A survey antenna has to stand clear of a mower's tower on this part. The lower end rests on a 10 mm thick foot with a 10.5 mm bore; beneath the foot are 1.5 mm of sheet and a fixed M10 nut 8 mm high. The antenna weighs 0.4 kg, with its centre of mass about 35 mm above its seat, and has a 5/8-11 UNC thread 19 mm deep. Its cable plug, 14 mm across, hangs 20 mm below the seat and 21 mm from the axis, and the stiff cable must bend away below it. The mower's shocks reach 10 g. The post stays outdoors and must not work loose. Production takes 400 a year.

The cable sets the proportions. At 18 mm in diameter the post leaves 5 mm beside the plug, and its 64 mm height leaves 44 mm below the plug for the bend.

Both threads are turned on the post itself: 5/8-11 UNC, 16 mm long, above, and M10, 22 mm long, below, which passes right through the nut. These lengths include a 4 mm relief at each root, which lets the shoulders seat fully.

The lower relief, 7.6 mm across, is the weakest section. A shock of 39 N acts up to 103 mm away: 4.0 N m / 43 mm³ = 94 MPa, which 6061-T6 carries even without help from the clamped shoulder. A heavy branch could still bend it.

A 5 mm cross hole, 12 mm up, takes a bar to tighten the post with thread lock. Anodising protects it outdoors.

The part in FreeCAD (millimetres):

```python
"""Antenna post. z = 0 stands on the foot."""

import FreeCAD as App
import Part
from FreeCAD import Vector

ANTENNA_THREAD = 15.875
POST_D = 18
POST_H = 64
POST_STUD = 16
POST_FOOT_STUD = 22
RELIEF_DS, RELIEF_W, TOMMY_D, TOMMY_Z = (7.6, 12.6), 4, 5, 12


def rounds(d, start, end):
    """A cylinder about z, between two heights."""
    return Part.makeCylinder(d / 2, end - start, Vector(0, 0, start))


post = rounds(POST_D, 0, POST_H).multiFuse([
    rounds(10, -POST_FOOT_STUD, 0),
    rounds(ANTENNA_THREAD, POST_H, POST_H + POST_STUD),
]).removeSplitter()

rims = [e for e in post.Edges
        if any(abs(e.CenterOfMass.z - z) < 0.001 for z in (-POST_FOOT_STUD, POST_H + POST_STUD))]
post = post.makeChamfer(1.2, rims)

for root, z in zip(RELIEF_DS, (-RELIEF_W, POST_H)):  # thread reliefs
    post = post.cut(rounds(POST_D, z, z + RELIEF_W).cut(rounds(root, z, z + RELIEF_W)))

# a bar screws it in, with thread lock
post = post.cut(Part.makeCylinder(TOMMY_D / 2, 2 * POST_D, Vector(-POST_D, 0, TOMMY_Z), Vector(1, 0, 0)))

result = post
Part.show(result)
```
